When a drone's leg is down, this part and a link lie almost in line and prop it, with the servo switched off. Make 80 a year. Distances run from the inner face of a side plate, along the crank's axis.

- Link: its pin is 18 mm from the axis. It turns on an 8 mm shoulder screw with 5.5 mm of M6 thread, and its working space ends 6.2 mm in front of the plate.
- Bush: bore 10 mm, from the plate's inner face to 17.5 mm behind it.
- Servo: 25-tooth spline of 5.9 mm, its tip 14.6 mm behind the face, with an M3 thread 5.5 mm deep in its end. Stall torque is 3.2 N·m.
- Stop: a 4 mm steel pin, 14 mm along the crank and 8.5 mm to the side of its centre line, when the leg is down.
- Hard landing: 2.2 kN from the link, nearly along the crank, 9.2 mm in front of the plate.
- Nothing may stand into the link's space.

The link pushes beside the bush, so the journal is bent as well as loaded across. At the bush's mouth that is 2.2 kN × 9.2 mm = 20 N·m, or about 210 MPa in a 10 mm journal. The yield of 6061-T6 is 276 MPa. The arm is loaded a little harder, because the link pushes 5.75 mm from its middle plane: with the direct compression it reaches about 225 MPa. It holds, but a landing much above the stated load would bend it. For that reason arm and journal are milled in one piece, with no joint at the corner.

The arm is 5.5 mm thick, which leaves 0.7 mm to the plate, and 13 mm wide, so that its flank meets the stop pin. The M6 thread goes right through it.

The journal is 18.6 mm long and 9.96 mm across. Its end has a broached spline socket 3.3 mm deep. A 5.3 mm core is drilled 2 mm deeper first, to give the chips somewhere to go. An M3 screw pulls the crank onto the servo, its head sunk in a 4.5 mm recess clear of the link.

The part in CadQuery (millimetres):

```python
"""Crank. Origin on its front face, the journal toward +z"""

from math import cos, radians, sin
import cadquery as cq

CLEAR = {2: 2.2, 2.5: 2.7, 3: 3.2, 4: 4.3, 5: 5.3}
BREAK = 0.5  # chamfers and lead-ins
CRANK_R = 18
CRANK_T = 5.5
CRANK_W = 13
JOURNAL_D = 10
JOURNAL_L = 18.6
CRANK_SOCKET, CRANK_RECESS, CHIP_ROOM = (5.95, 3.3), (6.4, 4.5), 2  # diameter and depth
SOCKET_CORE = 5.3  # drilled before the spline is broached
LINK_THREAD = 6
SPLINE_TEETH = 25
SPLINE_DEPTH = 0.3


def turned(point, angle):
    a = radians(angle)
    return (point[0] * cos(a) - point[1] * sin(a), point[0] * sin(a) + point[1] * cos(a))


def lead_in(d, z):
    """A chamfer at the mouth of a hole that goes down from height z."""
    return cq.Solid.makeCone(d / 2, d / 2 + BREAK, BREAK, pnt=cq.Vector(0, 0, z - BREAK))


def spline(d):
    """The outline of a servo's output spline."""
    return [turned((d / 2 - SPLINE_DEPTH * (k % 2), 0), 180 / SPLINE_TEETH * k) for k in range(2 * SPLINE_TEETH)]


front = cq.Workplane("XY")
end = cq.Workplane("XY", origin=(0, 0, CRANK_T + JOURNAL_L))

journal = (
    cq.Workplane("XY")
    .circle(JOURNAL_D / 2 - 0.02)
    .extrude(CRANK_T + JOURNAL_L)
    .faces(">Z")
    .edges()
    .chamfer(BREAK)
)

crank = (
    cq.Workplane("XY")
    .moveTo(CRANK_R / 2, 0)
    .slot2D(CRANK_R + CRANK_W, CRANK_W)
    .extrude(CRANK_T)
    .union(journal)
    .copyWorkplane(end)
    .polyline(spline(CRANK_SOCKET[0]))
    .close()
    .cutBlind(-CRANK_SOCKET[1])
    .copyWorkplane(end)
    .hole(CLEAR[3], CRANK_T + JOURNAL_L)
    .copyWorkplane(end)
    .hole(SOCKET_CORE, CRANK_SOCKET[1] + CHIP_ROOM)
    .cut(lead_in(SOCKET_CORE, CRANK_T + JOURNAL_L))
    .copyWorkplane(front)
    .circle(CRANK_RECESS[0] / 2)
    .cutBlind(CRANK_RECESS[1])
    .copyWorkplane(front)
    .moveTo(CRANK_R, 0)
    .circle(LINK_THREAD / 2)
    .cutBlind(CRANK_T)
)

result = crank
```
